A robot shows its state by a glowing ring on top of its column, with a touch button in the middle.

Datum: the column's flat top, z = 0, and its axis.

- The column's top is 82 mm across. The ring should continue its outline.
- An LED ring, 48 outside and 3 high, sits on the top and must light the part evenly from inside.
- The button is a disc, 56 across and 3 thick. It should lie flush in the part, with its leads free below.
- A technician may press the button with 100 N.
- The light must show from all sides and from above; edges must be safe to touch.
- 200 pieces a year, indoors, wiped with mild cleaner.

The part has to carry light from a hidden source to its outer face, so it is translucent material with a green tint, and everything about it is round. I turn it from acrylic tube; a mould for 200 small rings isn't worth having.

The 52 mm bore clears the LED ring by 2 mm all round, so light enters through the inner wall from every side. Outside, the ring starts at the column's 82 mm, tapers to 78.3 at 5.6 mm up, and closes toward the button over a 7 mm rounding and a shallow cone. No sharp edge is left where hands go.

The button drops into a recess of 56.2 mm, 3 mm deep, and ends flush at the total height of 12. It rests on a ledge 2 mm wide. Pressed with 100 N, that ledge sees 100 / 339 mm² = 0.3 MPa. The flat underside gives a broad face for glue.

The model, in CadQuery:

```python
"""Column light."""

import cadquery as cq

COLUMN_D = 82
LIGHT_H = 12
BUTTON_D = 56


def make_column_light():
    return (
        cq.Workplane("XZ")
        .polyline([
            (BUTTON_D / 2 - 2, 0),
            (COLUMN_D / 2, 0),
            (COLUMN_D / 2 - 3, LIGHT_H - 3),
            (BUTTON_D / 2 + 0.1, LIGHT_H),
            (BUTTON_D / 2 + 0.1, LIGHT_H - 3),
            (BUTTON_D / 2 - 2, LIGHT_H - 3),
        ])
        .close()
        .revolve(360, (0, 0, 0), (0, 1, 0))
        # the outer shoulder, second largest circle
        .edges("%CIRCLE")
        .edges(cq.selectors.RadiusNthSelector(-2))
        .fillet(7)
    )


result = make_column_light()
```
